- Fixed hinge for the foot of a scissor lift, at the rear end of a bent steel trough. Datum: hinge pin axis, middle of the trough.
- Two 10 mm links hang on the pin, 63 mm across over their bush flanges, with ends of 20 mm radius. They point forward and swing between 8 and 22 degrees above level.
- Pin 20 mm in diameter, held by circlips that start 44.2 mm from the middle on each side.
- Trough walls 63 mm to each side, floor 29 mm below, inner bend radius 3 mm. The trough ends 56 mm behind the axis.
- Holes 42 mm behind the axis: in each wall two upright slots of 10.5 x 12 mm, 13 mm above and below it; in the floor two of 9 mm, 30 mm to each side.
- Shims of 0.3 to 0.8 mm fit each wall.
- The drive can push the pin rearward with 22 kN; up to 2 kN acts downward.
- 240 a year, indoors.

The rearward push must go from the pin into both trough walls. I mill one U-shaped block from 6061 plate: two 12 mm ears hold the pin, and a solid bar behind them fills the trough. Milling lets both ears be reamed in one pass, so the pin sits square.

Each ear takes 11 kN on 20 x 12 mm, or 46 MPa, well under the alloy's yield of about 240. The push runs from the ear straight into the bar. Four M10 threads, 19 mm deep, pass it to the walls; two M8 threads in the base hold the block to the frame.

The ears stand 64 mm apart, 0.5 mm a side over the bush flanges. The bar starts 28 mm behind the axis, so the links' ends clear it by 8 mm, or 5 mm at the ear roots. Ear roots have 8 mm radii for the cutter and for strength. The block is 125 mm wide for 0.5 mm shims, and its lower edges are bevelled by 3 mm over the trough's bends.

The part in CadQuery (millimetres):

```python
"""Anchor block."""

import cadquery as cq

SIDES = (1, -1)  # left, right
PITCH = {3: 0.5, 4: 0.7, 5: 0.8, 6: 1, 8: 1.25, 10: 1.5, 16: 2}
SHEET = 3
OUTER_LINK_X = 32
FOOT_Z = 185
ANCHOR_Y = 346
PIN_D = 20
ROLLER = (42, 12)
TROUGH_HALF = 63
TROUGH_Z = 153
SHIM = (26, 46, 0.5)
BLOCK_HALF = TROUGH_HALF - SHIM[2]
TROUGH_FLOOR = TROUGH_Z + SHEET - FOOT_Z
BLOCK_SCREW_Y, BLOCK_SCREW_Z, SEAT_SCREW_X, ANCHOR_END = (-404, 388), 13, 30, 402


def tapped(point, way, d, depth):
    """A blind thread; the tap drill goes three pitches further."""
    core, floor = round(d - PITCH[d] + 0.01, 1) / 2, depth + 3 * PITCH[d]
    hole = (
        cq.Workplane("XZ")
        .polyline([(0, 0), (d / 2, 0), (d / 2, depth), (core, depth), (core, floor), (0, floor + 0.6 * core)])
        .close()
        .revolve(360, (0, 0, 0), (0, 1, 0))
    )
    return hole.val().moved(cq.Plane(origin=point, normal=way).location)


def trough_fixings(block, y):
    """Threads for the trough's wall screws and the frame's screws, and room for the trough's bends."""
    block = block.faces("<Z").edges("<X or >X").chamfer(SHEET)
    for k in SIDES:
        for z in (-BLOCK_SCREW_Z, BLOCK_SCREW_Z):
            block = block.cut(tapped((k * BLOCK_HALF, y, z), (-k, 0, 0), 10, 19))
        block = block.cut(tapped((k * SEAT_SCREW_X, y, TROUGH_FLOOR), (0, 0, 1), 8, 18))
    return block


def anchor_body(height):
    ear, bridge, end = OUTER_LINK_X + ROLLER[1], 28, ANCHOR_END - ANCHOR_Y
    half = [(OUTER_LINK_X, bridge), (OUTER_LINK_X, -20), (ear, -20), (ear, bridge), (BLOCK_HALF, bridge), (BLOCK_HALF, end)]
    ear_roots = cq.selectors.BoxSelector(
        (-ear - 1, bridge - 1, TROUGH_FLOOR), (ear + 1, bridge + 1, TROUGH_FLOOR + height)
    )
    return (
        cq.Workplane("XY", origin=(0, 0, TROUGH_FLOOR))
        .polyline(half + [(-x, y) for x, y in half[::-1]])
        .close()
        .extrude(height)
        .edges("|Z")
        .edges(ear_roots)
        .fillet(8)
    )


anchor = anchor_body(54)
anchor = anchor.cut(cq.Workplane("YZ").circle(PIN_D / 2).extrude(TROUGH_HALF, both=True))
anchor = trough_fixings(anchor, BLOCK_SCREW_Y[1] - ANCHOR_Y)

result = anchor
```
